The upper edge of a wound tape pack, 92.2 mm across and 12.65 mm wide, needs a guide that closes the top of the reel. It mounts on a 44 mm drum of glass-filled PBT, which has a 39.7 mm recess 1.7 mm deep and four 1.5 mm studs at 20.9 mm radius, to be headed over after fitting. The drum's end lies 12.9 mm above the lower flange. A fixed ring, 36.2 mm outside, reaches into the middle of the reel, which can shift 0.5 mm sideways; the case wall stands at 49.3 mm radius. The reel turns at 10 to 45 °C, and 2,000,000 are wanted yearly.

Flatness matters most, since any wobble rubs the tape's edge. I mould the flange in clear polycarbonate through four pin gates spaced evenly round the bore, between the stud holes, so that it fills and shrinks evenly.

At 96.8 mm across it covers the pack by 2.3 mm and still clears the wall by 0.4 mm with the reel shifted. It is 1.4 mm thick at the drum. The face toward the tape rises 0.25 mm to the rim and ends in a 0.5 mm radius, so tape that wanders meets no sharp edge.

A spigot 39.6 mm across and 1.5 mm deep centres it in the recess with 0.05 mm a side; it stops short of the bottom, so the flange seats on the drum's end. The 37.2 mm bore leaves 0.5 mm round the fixed ring. Polycarbonate doesn't weld to PBT, hence four 1.6 mm holes for the studs.

CAD program (CadQuery, mm):

```python
"""Upper flange."""

import cadquery as cq

HUB_D = 44
FLANGE_D = 96.8
FLANGE_T = 1.4
FLANGE_BORE_R = 18.6
FLARE = 0.25
LIP_R = 0.5
SPIGOT_R = 19.8
SPIGOT_H = 1.5
RIM_STUDS = 4
RIM_STUD_R = 20.9
RIM_STUD_D = 1.5

flange = (
    cq.Workplane("XZ")
    .polyline([
        (FLANGE_BORE_R, -SPIGOT_H),
        (SPIGOT_R, -SPIGOT_H),
        (SPIGOT_R, 0),
        (HUB_D / 2, 0),
        (FLANGE_D / 2, FLARE),
        (FLANGE_D / 2, FLANGE_T),
        (FLANGE_BORE_R, FLANGE_T),
    ])
    .close()
    .revolve(360, (0, 0, 0), (0, 1, 0))
)

flange = (
    flange.edges("%CIRCLE")
    .edges(cq.selectors.RadiusNthSelector(-1))
    .edges("<Z")
    .fillet(LIP_R)
)

flange = (
    flange.faces(">Z")
    .workplane(origin=(0, 0, 0))
    .polarArray(RIM_STUD_R, 0, 360, RIM_STUDS)
    .hole(RIM_STUD_D + 0.1)
)

result = flange
```
